A rotating brush, 140 mm in diameter, cleans a cloth returning under a press. Crossbars travel with the cloth and must push the brush out of their way themselves. Design the arm that carries the brush's front end.

Datum: the arm's pivot, a fixed 16 mm pin that takes a 20 mm bush, 10 mm long; x in the bars' direction, y up. The new brush's axis is at (−260, 34.7). Its bearing has two M10 bolts, 90 mm apart in x, and is raised by up to 8 mm as the brush wears. The bars are 40 mm wide, with undersides at y 61.4, so the brush has to drop at least 43.4 mm.

A 50 × 50 mm counterweight of 44 kg, centred at (160, −20), joins this arm to one at the rear and lifts the brush with 60 N. At rest the arm lies on a frame tube: top y 10, x 225 to 285.

60 a year.

The crossbars work the brush by riding over the arm's top edge. This begins at y 52, below the bars, so they meet a slope and not an end. It rises to 111 mm, passes above the brush's axis and falls to 54 mm. Pressed down to the bars' level, the arm turns by 10° and lowers the brush by 260 × sin 10° = 45 mm, enough for the bars to pass.

The arm is laser cut from 10 mm S235 plate, as thick as the bush is long. The counterweight is welded on, with at least 6 mm of plate round it for the seam. Only then is the 20 mm eye bored, so that it lines up with the rear arm's. Half the counterweight bends the arm with 34 N·m, about 3 MPa at the eye.

Two upright slots, 11 × 19 mm, let the bearing rise 8 mm. The tail's lower edge, at y 10, rests on the frame tube. There is also a 36 mm hole beside the pivot.

CAD program (FreeCAD, mm):

```python
"""Front cradle arm."""

import math

import FreeCAD as App
import Part
from FreeCAD import Vector

X = Vector(1, 0, 0)
Z = Vector(0, 0, 1)
SIDES = (-1, 1)
WORK_Z = 950  # the press's working surface, above the floor
CLEAR = {3: 3.4, 4: 4.5, 5: 5.5, 6: 6.6, 8: 9, 10: 11, 12: 13.5, 16: 17.5}
TUBE = 60
SHAFT_SLOT = 36
CHAIN_10B = (15.875, 10.16, 9.65, 14.7, 17)  # pitch, roller, inner width, plate height, width
BASE_UNDER = 55
BOTTOM_RAIL_H = 100
BOTTOM_RAIL_Z = BASE_UNDER + BOTTOM_RAIL_H / 2
LEG_X = (240, 925, 1610)
ROLL_D = 121
ROLL_DROP = 39 * CHAIN_10B[0]
ROLL_Z = WORK_Z - ROLL_D / 2
LOW_ROLL_Z = ROLL_Z - ROLL_DROP
CLOTH_T = 0.25
BRUSH_D = 140
BRUSH_X = -1440
BRUSH_BITE = 0.1
BRUSH_Z = LOW_ROLL_Z - ROLL_D / 2 - CLOTH_T + BRUSH_BITE - BRUSH_D / 2
BRUSH_BEARING_BOLTS = 90
CRADLE_T = 10
CRADLE_REACH = 260
BRUSH_WEAR = 8
CRADLE_X = BRUSH_X + CRADLE_REACH
CRADLE_RAMP = [(-90, 54), (-225, 102), (-290, 111), (-470, 52)]  # from the pivot; the crossbars ride over it
CRADLE_EYE = 20
CRADLE_WAY = (60, 15)
WEIGHT, WEIGHT_AT = 50, (160, -20)  # the counterweight leaves the brush 60 N of lift


def slot(length, width, depth, place):
    """Upright slot, centred on place."""
    r, h = width / 2, (length - width) / 2
    a, b, c, d = [place + Vector(x, y, 0) for x, y in ((-r, -h), (r, -h), (r, h), (-r, h))]
    wire = Part.Wire([
        Part.Arc(a, place + Vector(0, -h - r, 0), b).toShape(),
        Part.makeLine(b, c),
        Part.Arc(c, place + Vector(0, h + r, 0), d).toShape(),
        Part.makeLine(d, a),
    ])
    return Part.Face(wire).extrude(Z * depth)


def profile(points, t, radius):
    """Plate with every corner of its outline rounded."""
    points = [Vector(x, y, 0) for x, y in points]
    corners = []
    for i, p in enumerate(points):
        back = (points[i - 1] - p).normalize()
        ahead = (points(i + 1) if callable(points) else points[(i + 1) % len(points)]) - p
        ahead.normalize()
        half = back.getAngle(ahead) / 2
        run = radius / math.tan(half)
        middle = (back + ahead).normalize() * (radius / math.sin(half) - radius)
        corners.append((p + back * run, p + middle, p + ahead * run))
    edges = []
    for i, (start, middle, end) in enumerate(corners):
        edges.append(Part.Arc(start, middle, end).toShape())
        edges.append(Part.makeLine(end, corners[(i + 1) % len(corners)][0]))
    return Part.Face(Part.Wire(edges)).extrude(Z * t)


def cradle_arm(thread, span):
    """Origin on the pivot. The crossbars press its ramp down; at rest the counterweight holds its tail on the frame tube."""
    x, y = WEIGHT_AT
    rest, tail = BASE_UNDER + TUBE - BOTTOM_RAIL_Z, -LEG_X[1] - CRADLE_X
    heel, under = x + WEIGHT / 2 + 6, y - WEIGHT / 2 - 6
    outline = [*CRADLE_RAMP, (CRADLE_RAMP[-1][0], 35), (-CRADLE_REACH - 50, 5), (-30, -30), (x - WEIGHT, under), (heel, under), (heel, rest), (tail, rest), (tail, rest + 16), (100, 50)]
    bolts = [Vector(-CRADLE_REACH, BRUSH_Z + BRUSH_WEAR / 2 - BOTTOM_RAIL_Z, 0) + X * (s * span / 2) for s in SIDES]
    arm = profile(outline, CRADLE_T, radius=5)
    arm = arm.cut(Part.makeCylinder(CRADLE_EYE / 2, CRADLE_T))
    arm = arm.cut(Part.makeCylinder(SHAFT_SLOT / 2, CRADLE_T, Vector(*CRADLE_WAY, 0)))
    for bolt in bolts:
        arm = arm.cut(slot(BRUSH_WEAR + CLEAR[thread], CLEAR[thread], CRADLE_T, bolt))
    return arm


result = cradle_arm(10, BRUSH_BEARING_BOLTS)
Part.show(result)
```
